A wireless press control, worn on the palm, runs on a small lithium pouch cell. This part keeps the cell in place.

- Cell: 31.5 x 20 x 4 mm, with a soft foil skin and rounded long edges.
- It lies on the flat plastic floor of the case. The circuit board's underside is 4.7 mm above that floor.
- At least 0.5 mm must stay free over the cell, since it swells with age.
- The cell weighs about 5 g and must not slide when the control is dropped or shaken.
- Nothing may press into the foil or stick out beyond the cell.
- Placed by hand; 30,000 a year.

Height leaves little choice: 4.7 mm less the 4 mm cell less 0.5 mm for swelling is 0.2 mm. Foam tape is out. A double-sided adhesive PET film of 0.1 mm fits and leaves 0.6 mm over the cell.

The cell is so light that a large bond isn't needed. The film measures 25 x 16 mm, which keeps it 2 mm or more inside the cell's outline, on the flat of the foil and away from the rounded edges. It also leaves some tolerance for placing it by hand. The 1 mm corner radii give no sharp point to peel from. A steel-rule die cuts it from the roll.

The model, in FreeCAD:

```python
"""Pouch tape."""

import FreeCAD as App
import Part
from FreeCAD import Vector

POUCH_PAD = (25.0, 16.0)
POUCH_TAPE = 0.1
CORNER_RADIUS = 1.0


def tape(long, wide, thick):
    """A flat cut piece with rounded corners, centred on the origin."""
    piece = Part.makeBox(long, wide, thick, Vector(-long / 2, -wide / 2, -thick / 2))
    corners = [
        e for e in piece.Edges
        if abs(e.CenterOfMass.z) < 1e-6
        and abs(abs(e.CenterOfMass.x) - long / 2) < 1e-6
        and abs(abs(e.CenterOfMass.y) - wide / 2) < 1e-6
    ]
    return piece.makeFillet(CORNER_RADIUS, corners)


result = tape(*POUCH_PAD, POUCH_TAPE)
Part.show(result)
```
